An overpressure relief valve with a KF16 flange has to be joined to the side of a heated vacuum valve. Vapour must not condense in the relief valve, so it should stay as warm as possible.

Take distances from the heated valve's upright axis. Its wall has a 16 mm port with a flat seat, 20.1 mm across, at 14.5 mm; your part is joined there, vacuum tight. Heating tape and felt surround the body out to 31 mm. The clamp on the KF16 joint reaches 6 mm back from your sealing face. Beyond that face, centring ring and relief valve need 26.4 mm, and the cabinet's wall begins at 70.5 mm. The body is at 150 °C. 40 pieces a year.

The face can lie only between 37 mm, where the clamp would touch the felt, and 44 mm, where the relief valve would touch the cabinet. I put it at 42 mm: 5 mm are free behind the clamp and 2 mm at the wall. From the seat that makes the part 27.5 mm long.

It is turned in one piece from 316L, so that the only weld is the one at the body. The KF16 end is standard: 30 mm across, with a 17.2 mm recess and a 15° back for the clamp.

To keep the relief valve warm, the tube keeps its full 20 × 16 mm section all the way. With 113 mm² of steel it conducts about 0.066 W/K, so each watt lost by the relief valve costs 15 K. Thinning the wall would only make that worse.

CAD program (FreeCAD, mm):

```python
"""Relief stub. KF16 flange. It is short, so that the relief valve stays warm and clean."""

import math

import FreeCAD as App
import Part
from FreeCAD import Vector

KF16 = (30, 17.2, 20, 16)
SIDE_SEAT = 14.5
RELIEF_FACE = 42


def turned(*profile):
    """Revolves a profile of (diameter, z) about z."""
    points = [Vector(d / 2, 0, z) for d, z in profile]
    face = Part.Face(Part.makePolygon(points + points[:1]))
    return face.revolve(Vector(0, 0, 0), Vector(0, 0, 1), 360)


def kf_flange(size, long):
    """A KF flange with its face at z = 0 and its tube below."""
    outside, recess, tube, bore = size
    back = 3 + (outside - tube) / 2 * math.tan(math.radians(15))
    return turned((recess, 0), (outside, 0), (outside, -3), (tube, -back), (tube, -long), (bore, -long), (bore, -2.5), (recess, -2.5))


stub = kf_flange(KF16, RELIEF_FACE - SIDE_SEAT)

result = stub
Part.show(result)
```
